- What it does: runs in a slot of a sliding steel member, carries the load, and stops the member coming off sideways.
- Slot: 6.35 mm wide, 268 mm long, round ends, in a 2.5 mm web. Travel needed: 254 mm, with the slot's ends as stops.
- An M4 screw from one side pulls the piece against a fixed 11 mm spacer. Only the screw's head can be reached, and the slide must run with the screw fully tight.
- Behind the web there is 3.2 mm to a wall with 24 mm round windows, which moves past.
- Width behind the web: 15 mm.
- Worst load: 210 N, across the slot.
- Greased, indoor, dusty; 1,000 strokes.
- Eight in each product, so 24,000 a year.

Since only the screw's head can be reached, the piece must be its own nut and must not turn. An oblong shoulder does that. It is 14 mm long, the slot's length less the travel, and 6.05 mm wide for 0.3 mm of play. Over its 8 mm flanks, that play would still let it turn about 2° with the screw and be clamped with its corners jammed in the slot. So a strip of 0.3 mm shim is laid in the slot beside the shoulder to keep it square while the screw is tightened, and is then drawn out.

Its straight flanks are 8 mm long, so 210 N over 8 × 2.5 mm gives about 10.5 MPa. Oil-filled sintered bronze suits slow sliding at that pressure, and the two-level shape presses directly at this volume.

The shoulder is 2.9 mm high, 0.4 mm more than the web. The screw clamps it to the spacer, and the web stays free.

The flange is 24 × 11.5 mm and 1.8 mm thick, which leaves more than 1 mm to the passing wall. It is as long as a window is wide, so if the slide is pushed hard sideways, only its 0.6 mm chamfer can dip into the opening.

The M4 thread, drilled and tapped after sintering, runs the full 4.7 mm.

CAD program (OpenSCAD, mm):

```openscad
// Shoulder washer. Oil-filled bronze, long along y; z = 0 is the flange's face toward the slotted web.

$fn = 96;

T = 2.5;
SLOT_W = 6.35;
PLAY = 0.3;
END_PLAY = 0.4; // the slots are greased
SHOULDER = [14, SLOT_W - PLAY]; // its flats carry the load, and keep the washer from turning with its screw
SHOULDER_H = T + END_PLAY; // the shoulder outreaches the web, so it slides
FLANGE = [24, 11.5]; // long enough to bridge the windows of the passing wall
FLANGE_T = 1.8;
FLANGE_CHAMFER = 0.6;
FLANGE_LAND = 0.2;
THREAD = 4;

eps = 0.01;

// size is [length along y, width]; the sides lean in by inset over the height
module slot(size, h, inset = 0) {
    hull()
        for (side = [-1, 1])
            translate([0, side * (size[0] - size[1]) / 2, 0])
                cylinder(h = h, d1 = size[1], d2 = size[1] - 2 * inset);
}

module washer() {
    difference() {
        union() {
            slot(FLANGE, FLANGE_T - FLANGE_CHAMFER);
            translate([0, 0, FLANGE_T - FLANGE_CHAMFER])
                slot([for (size = FLANGE) size - 2 * FLANGE_LAND], FLANGE_CHAMFER, inset = FLANGE_CHAMFER);
            translate([0, 0, -SHOULDER_H])
                slot(SHOULDER, SHOULDER_H + eps);
        }
        translate([0, 0, -SHOULDER_H - eps])
            cylinder(h = SHOULDER_H + FLANGE_T + 2 * eps, d = THREAD);
    }
}

washer();
```
